Two of these a year hold the sides of a fibre pack, 80 to 180 mm across, on a drum that turns slowly in seawater. Each sits on an end face of the drum's core, over a hub 36 mm across that stands out more than 9 mm, where three M4 threads lie on a 54 mm circle, 120° apart; the drum's fixed supports pass 11 mm from that end face, and foam lies 103 mm from the axis, or 88 mm where it is more than 8 mm out from that end face. On one of them a sprung nose, 4 mm across, rubs with 8 N at 40 mm radius to slow the drum, and water must reach the pack freely from the side.

The job is to keep loose turns from slipping off the pack, so the disc is 200 mm across and stands 10 mm above a full winding. That leaves 3 mm to the foam.

I use 5 mm acetal sheet. It is thick enough to sink M4 heads flush, with 2.8 mm of material still under them, and it leaves 6 mm to the supports and 3 mm to the foam beside the rim, both less the drum's end play. Acetal also gives the sprung nose a smooth face that doesn't corrode.

Six 26 mm holes on a 136 mm circle let the sea into the pack. They start at 55 mm radius, and the screw heads end at about 32 mm, so the nose at 40 mm runs on an unbroken track. The centre hole is 36.3 mm, which centres the disc on the hub.

A flat disc needs only laser cutting, then drilling and countersinking in a jig. Both sides use the same piece.

CAD program (build123d, mm):

```python
"""Drum flange."""

import math
from build123d import *

Y = Vector(0, 1, 0)
Z = Vector(0, 0, 1)
DRUM_D = 200
DRUM_FLANGE_T = 5
DRUM_HUB_D = 36
DRUM_PCD = 54
THREADS = {3: (0.5, 3.4, 2.5), 4: (0.7, 4.5, 3), 5: (0.8, 5.5, 4), 6: (1, 6.6, 5), 8: (1.25, 9, 6), 10: (1.5, 11, 8), 12: (1.75, 13, 10)}
SUNK = 2.24  # ISO 10642 head, in diameters


def aim(at, way, across=None):
    """A place at a point, with its z along a direction."""
    return Location(Plane(origin=at, z_dir=way, x_dir=across))


def around(r, angle, z=0):
    return Vector(r * math.cos(math.radians(angle)), r * math.sin(math.radians(angle)), z)


def hole(at, along, d, depth, **more):
    return {"at": list(Vector(at)), "along": list(Vector(along).normalized()), "d": d, "depth": depth, **more}


def sunk(at, along, m, through):
    return hole(at, along, THREADS[m][1], through + m / 2, countersink=round(SUNK * m, 2))


def bores(holes):
    """The solids that holes take out: threads at their major diameter, blind ends with the drill's point."""
    out = []
    for h in holes:
        r, depth, lead = h.get("ream", h["d"]) / 2, h["depth"], 0 if "flat" in h else h["d"] / 2 / math.tan(math.radians(59))
        side = [(r, -h.get("above", 0.5))]
        if "tap" in h:
            side = [(h["tap"] / 2, -h.get("above", 0.5)), (h["tap"] / 2, h["tap_depth"]), (r, h["tap_depth"])]
        if "countersink" in h:
            side = [(h["countersink"] / 2, -0.5), (h["countersink"] / 2, 0), (r, h["countersink"] / 2 - r)]
        out.append(aim(h["at"], h["along"]) * Solid.revolve(half_face([(0, side[0][1]), *side, (r, depth), (0, depth + lead)]), 360, Axis.Z))
    return out


def half_face(points):
    """The half section through (radius, z) points; a third figure is the radius of an arc that ends there."""
    edges = []
    for a, b in zip(points, [*points[1:], points[0]]):
        p, q = Vector(a[0], 0, a[1]), Vector(b[0], 0, b[1])
        if len(b) > 2:
            bulge = math.copysign(abs(b[2]) - math.sqrt(b[2] ** 2 - (q - p).length ** 2 / 4), b[2])
            edges.append(Edge.make_three_point_arc(p, (p + q) / 2 + Y.cross(q - p).normalized() * bulge, q))
        elif (q - p).length > 1e-6:
            edges.append(Edge.make_line(p, q))
    return Face(Wire(edges))


def disc(x, y, d):
    return Face(Wire.make_circle(d / 2, Plane((x, y, 0))))


def bolt_circle(x, z, pcd, angles=(45, 135, 225, 315)):
    return [(x + around(pcd / 2, a).X, z + around(pcd / 2, a).Y) for a in angles]


def discs(d, points):
    return [disc(x, y, d) for x, y in points]


DRUM_SCREWS = bolt_circle(0, 0, DRUM_PCD, (60, 180, 300))
DRUM_FLANGE_HOLES = [sunk((x, y, DRUM_FLANGE_T), -Z, 4, DRUM_FLANGE_T) for x, y in DRUM_SCREWS]
blank = disc(0, 0, DRUM_D)
thickness = DRUM_FLANGE_T
cuts = [disc(0, 0, DRUM_HUB_D + 0.3), *discs(26, bolt_circle(0, 0, 136, range(30, 360, 60)))]
holes = DRUM_FLANGE_HOLES

with BuildPart() as part:
    with BuildSketch():
        add(blank)
        if cuts:
            add(cuts, mode=Mode.SUBTRACT)
    extrude(amount=thickness, dir=Z)
    if holes:
        add(bores(holes), mode=Mode.SUBTRACT)

result = part.part
```
